Give the thin tubes of a welded machine frame M6 threads that hold a steel table, an electrical mounting plate and the pivots of two doors. The tube walls are 3 mm thick and have 11.2 mm round holes; nothing may stand above the tube's outer face, since tables and plates lie on it. The longest screw reaches 11 mm below that face. The threads must be in place to suit the drilled parts although welding draws the frame, and the frame is powder coated afterwards. Each machine has 20 such points, which makes 600 a year.

Tapping the tube itself would give three turns of M6 in a 3 mm wall, too few for a table that is taken off again. A solid plug gives the full length instead. I saw it from 11.112 mm (7/16 inch) round bar in S235, which drops into the 11.2 mm hole and welds to the tube.

It is 12 mm long: twelve turns of thread, and 1 mm more than the longest screw needs. Round an M6 thread the bar leaves 2.56 mm of wall, and 1.06 mm at the chamfered outer face, where the weld makes up the rest. The plug goes in solid and flush, and is drilled and tapped right through with a template once the frame is welded. So the thread's position doesn't depend on how the weld pulls, and no spatter gets into a finished thread. Silicone plugs keep the powder out of the threads while the frame is coated.

The gap round the plug is only 0.04 mm, so with a sharp rim its weld would stand above the tube's face, and little of it would be left once ground flush. The outer end therefore has a 1.5 mm chamfer, in which the weld lies; the bead is then ground flush before drilling.

The model, in FreeCAD:

```python
"""Weld bush."""

import FreeCAD as App
import Part
from FreeCAD import Vector

PLUG_D = 11.112
PLUG_L = 12
PLUG_CHAMFER = 1.5  # round the outer end, z = 0: the weld lies in it and is ground flush

length = PLUG_L
thread = 6

bar = Part.makeCylinder(PLUG_D / 2, length)
bar = bar.makeChamfer(PLUG_CHAMFER, [e for e in bar.Edges if abs(e.CenterOfMass.z) < 1e-6])
if thread:
    bar = bar.cut(Part.makeCylinder(thread / 2, length))

result = bar
Part.show(result)
```
